This bracket carries the knee pivot of a home exerciser. Heights are from the rail it stands on, lengths from the pivot.

- Two M8 bolts hold it to the rail, 40 mm to each side of the pivot. Their heads are 14 mm across and 4.4 mm high. The bolted joint sets the distance to another bracket, so play there should be small.
- The pivot is an 8 mm clevis pin, 23 mm up, with 45.7 mm between its head and its clip.
- The arm is a 25.4 mm square tube. Its hub is 37.4 mm wide over the bushes, and its foot sweeps a 17 mm radius. At one end of travel it lies level, over a bolt head.
- The side facing the patient takes a flat glued angle scale, 0.8 mm thick and holed for the pin, whose rim must be at least 25 mm from the pin throughout the upper half turn.
- Load: 2,500 N on the pin, along the rail, when the arm is nearly level. The leg then also bears on the arm's roller with up to 390 N, square to the rail and 108 mm to the patient's side of the arm's middle.
- Indoor use; 2,000 a year.

The pin wants support on both sides of the arm, and the bolts want a floor between them. A channel gives both from one blank: laser cut from 3 mm S235, folded twice, then powder coated.

It is 44 mm wide, which leaves 38 mm inside for the 37.4 mm hub and, with the scale, takes up 44.8 mm of the pin's 45.7 mm. The floor is only 3 mm thick, so the level arm, with its underside at 10.3 mm, passes 2.9 mm above the bolt head. Each cheek takes 1,250 N along the rail. The roller stands to one side, and with the cheeks' middles 41 mm apart it adds 390 x 128.5 / 41 = 1,220 N across that on the nearer cheek. Together they make 1,750 N on 8 x 3 mm, or 73 MPa, well below the 235 MPa at which S235 yields. The floor has less in hand, because the roller's share can lift that cheek. With the tilt from the thrust, the bolt away from the level arm then holds 1,220 / 2 + 1,250 x 23 / 80 = 970 N of the cheek's pull, 13.5 mm out from the edge of its head. Over that bolt's half of the floor, 52 mm long and 3 mm thick, this makes 970 x 13.5 / (52 x 3² / 6) = 170 MPa in bending, and more close to the head. So the floor can't be thinned to gain room under the arm.

The cheeks are 104 mm long and rise in an arc to 52 mm. That puts the rim 29 mm above the pin and further out at the sides, enough for the scale. The pin holes are reamed to 8.1 mm in line after folding, because bend error would otherwise tilt the pin. They are plugged for the coating, which at 0.06 to 0.08 mm a side would close them on the pin. The bolt holes are 8.4 mm, to keep the bracket from shifting.

The model, in OpenSCAD:

```openscad
// Pivot bracket.

$fn = 96;

PLATE_T = 3;
PLATE_BEND = 3;
BRACKET_HOLE = 8.4;  // close holes, so that the bolts set the distance to the other bracket
PIVOT_RISE = 23;
PIVOT_WIDTH = 44;
PIVOT_LENGTH = 104;
PIVOT_HEIGHT = 52;
PIVOT_BOLTS = [-40, 40];
PIN_HOLE = 8.1;
ARC_STEPS = 180;
eps = 0.01;

// A block with its two lower corners rounded.
module trough(width, bottom, top, radius) {
    hull() {
        for (side = [-1, 1])
            translate([side * (width / 2 - radius), bottom + radius])
                circle(radius);
        translate([-width / 2, top - 1])
            square([width, 1]);
    }
}

// The section of the bent strip.
module strip(width, height) {
    difference() {
        trough(width, 0, height, PLATE_BEND + PLATE_T);
        trough(width - 2 * PLATE_T, PLATE_T, height + 1, PLATE_BEND);
    }
}

module pivot_cheek(hole = PIN_HOLE, foot = 0) {
    half = PIVOT_LENGTH / 2;
    spring = PLATE_T + PLATE_BEND;
    rise = PIVOT_HEIGHT - spring;
    radius = (half * half + rise * rise) / (2 * rise);
    centre = PIVOT_HEIGHT - radius;
    start = atan2(spring - centre, half);

    difference() {
        polygon(concat(
            [[-half, foot], [half, foot]],
            [for (i = [0 : ARC_STEPS])
                let (angle = start + (180 - 2 * start) * i / ARC_STEPS)
                [radius * cos(angle), centre + radius * sin(angle)]]
        ));
        translate([0, PIVOT_RISE])
            circle(d = hole);
    }
}

difference() {
    intersection() {
        rotate([90, 0, 90])
            linear_extrude(height = PIVOT_LENGTH + 2, center = true)
                strip(PIVOT_WIDTH, PIVOT_HEIGHT + 1);
        rotate([90, 0, 0])
            linear_extrude(height = PIVOT_WIDTH + 2, center = true)
                pivot_cheek();
    }
    for (x = PIVOT_BOLTS)
        translate([x, 0, -eps])
            cylinder(d = BRACKET_HOLE, h = PLATE_T + 2 * eps);
}
```
